- Carries the mains transformer inside a rack instrument, with a circuit board hung below, and joins the earth wires.
- Datum: centre of the underside, x to the rear, y to the left seen from the front.
- It rests on ledges of the side walls, which begin at y = ±33.5, with M3 threads at (±31, ±37). The walls are 96 mm apart.
- Transformer: flat core 75 x 62.5 mm (x, y), 0.57 kg of steel, M3 bolts at (±31.25, ±25). Its coil, 49.1 x 37 mm, hangs 12 mm below the core.
- The two bolts at y = -25 also hold the board's standoffs.
- Lead bundles of 3 to 5 mm run down past the rear end at y = -25, -2 and 14, and past the front end at y = 0. Ties 2.5 mm wide must take any pull off their joints.
- M4 earth studs: rear end at y = -36 and -14, front end at y = -28.
- Indoors, 5 to 40 °C; 2,000 a year.

One sheet can be shelf, cable anchor and earth bar. It is 1.9 mm 5052-H32, turret punched and bent up at both ends, with an inside radius of one thickness. It stays unpainted, so the toothed washers under the earth rings meet bare metal.

- **Shelf:** 94 mm wide, which leaves 1 mm to each wall. A 51 x 39 mm window lets the coil hang through with about 1 mm all round.
- **Flanges:** 90 mm apart outside. Their bends begin 41.2 mm from the middle, so the 75 mm core lies flat between them. They are 35 mm high and take the three earth studs in 4 mm holes.
- **Tie bridges:** at each bundle a strip 4 mm wide is pressed 3.2 mm out of the flange. A tie passes behind it and grips the leads, which then stand clear of the flange's edge. The turret forms these strips, so no separate clips are needed.

The model, in CadQuery:

```python
"""Bracket."""

import cadquery as cq

M3_CLEAR = 3.4
CASE_W = 100
LEDGE_SCREW_IN = 13
REAR_T = 1.9
BRACKET_L, BRACKET_W, BRACKET_H, BRACKET_T, BRACKET_WINDOW = 90, 94, 35, REAR_T, (51, 39, 1)
BRACKET_PITCH = 62
EARTH_D = 4
EARTH_STUDS = [(1, -36, 12), (1, -14, 12), (-1, -28, 22)]  # flange, y, height: the protective earth, and the bonds of rear and front plate
BRACKET_SCREWS = [(x * BRACKET_PITCH / 2, y * (CASE_W / 2 - LEDGE_SCREW_IN)) for x in (-1, 1) for y in (-1, 1)]
TIE_L, TIE_W, TIE_H, TIE_Z = 18, 4, 3.2, 22  # bridges for ties 2.5 wide; they hold the leads off the flanges' edges
TIES = {"primaries": (1, -2), "low": (1, -25), "head": (1, 14), "high": (-1, 0)}  # flange, y
LIMB = 25
CORE_BOLTS = [(x * 1.25 * LIMB, y * LIMB) for y in (-1, 1) for x in (-1, 1)]


def on_flange(side, y, z):
    """A place on the outside of the bracket's front (-1) or rear (1) flange, with x upward."""
    return cq.Plane(origin=(side * BRACKET_L / 2, y, z), xDir=(0, 0, 1), normal=(side, 0, 0))


def bent_block(length, height, radius):
    """A block as wide as the bracket, standing on z = 0, with its two lower long edges rounded."""
    return (
        cq.Workplane("XY")
        .box(length, BRACKET_W, height, centered=(True, True, False))
        .edges("|Y and <Z")
        .fillet(radius)
    )


def tie_bridge(side, y, drop):
    """A trapezoid block on a flange, sunk into it by drop."""
    foot = side * (BRACKET_L / 2 - drop)
    top = foot + side * TIE_H
    return (
        cq.Workplane("XZ", origin=(0, y, 0))
        .polyline([
            (foot, TIE_Z - TIE_L / 2),
            (top, TIE_Z - TIE_L / 2 + TIE_H),
            (top, TIE_Z + TIE_L / 2 - TIE_H),
            (foot, TIE_Z + TIE_L / 2),
        ])
        .close()
        .extrude(TIE_W / 2, both=True)
    )


BRACKET_HOLES = BRACKET_SCREWS + CORE_BOLTS

# flanges bent up at a radius of one thickness
inside = bent_block(BRACKET_L - 2 * BRACKET_T, BRACKET_H - BRACKET_T, BRACKET_T)
bracket = bent_block(BRACKET_L, BRACKET_H, 2 * BRACKET_T).cut(inside.translate((0, 0, BRACKET_T)))

window_l, window_w, window_r = BRACKET_WINDOW
window = cq.Workplane("XY").rect(window_l, window_w).extrude(BRACKET_T).edges("|Z").fillet(window_r)
holes = cq.Workplane("XY").pushPoints(BRACKET_HOLES).circle(M3_CLEAR / 2).extrude(BRACKET_T)
bracket = bracket.cut(window).cut(holes)

for at in EARTH_STUDS:
    bracket = bracket.cut(cq.Workplane(on_flange(*at)).circle(EARTH_D / 2).extrude(-BRACKET_T))

for side, y in TIES.values():
    bracket = bracket.union(tie_bridge(side, y, 0)).cut(tie_bridge(side, y, BRACKET_T))

result = bracket
```
